On a spray bar, water at 350 bar passes from a central 316 block into a lance that the operator can tilt through 30 degrees by hand. This piece is the fixed half of that joint.

Positions run along the lance's axis from the block's middle. The block ends at 18 and has a 16 bore. The lance's spigot, 11.96 diameter with a seal ring at 27, reaches from 33.6 back to 22.6; the lance's collar face stands at 33.6. A split aluminium clamp encloses both halves: bore 18 from 21 to 46, widened to 21.3 between 27 and 40. The clamp must hold this piece against 3,960 N of water thrust.

Flow is 16 L/min. Clean or slightly salty water inside, salt spray outside. Make 200 a year.

The joint must seal at 350 bar, turn by hand and pass its thrust to the clamp. I turn it from 316 bar, which welds to the block without a mixed-metal joint. Socket, collar and neck come from one chucking, so the seal's bore runs true to the clamp.

A 15.96 mm pilot enters the block by 6 mm, and a 22 mm shoulder beside it gives the weld its edge. The 12 mm socket is 11.5 mm deep, so the spigot never bottoms; a chamfer at its mouth lets the seal in uncut.

The neck is 17.96 mm. With 3 mm of wall round the socket, 35 MPa gives about 91 MPa of hoop stress. The 21 mm collar bears on the clamp's 18 mm shoulder over 92 mm², so the thrust makes 43 MPa, which the aluminium can take.

CAD program (CadQuery, mm):

```python
"""Tee stub."""

import cadquery as cq

SLIP = 0.04
PIPE_D = 22
NECK_D = 18
TEE_HALF = 18
TEE_BORE = 16
INLET_BORE = 8
SWIVEL_D = 12
SWIVEL_L = 11
COLLAR_D = 21
CHAMBER_L = 13
CLAMP_Y = 33.5
CLAMP_L = 25


def make_stub():
    """Welded into the tee; a lance turns in its socket"""
    pilot, neck = TEE_BORE - SLIP, NECK_D - SLIP
    near, collar, end = CLAMP_Y - CLAMP_L / 2 - 0.5, CLAMP_Y - CHAMBER_L / 2 + 0.05, CLAMP_Y - 0.1
    floor = end - SWIVEL_L - 0.5
    return (
        cq.Workplane("XY", origin=(0, 0, TEE_HALF - 6))
        .circle(pilot / 2).extrude(6)
        .faces("<Z").edges().chamfer(0.5)
        .faces(">Z").workplane().circle(PIPE_D / 2).extrude(near - TEE_HALF)
        .faces(">Z").workplane().circle(neck / 2).extrude(collar - near)
        .faces(">Z").workplane().circle(COLLAR_D / 2).extrude(end - collar)
        .faces(">Z").edges().chamfer(0.5)
        .faces(">Z").workplane().hole(INLET_BORE)
        .faces(">Z").workplane().hole(SWIVEL_D, end - floor)
        .faces(">Z").edges(cq.selectors.RadiusNthSelector(0)).chamfer(0.8)
    )


result = make_stub()
```
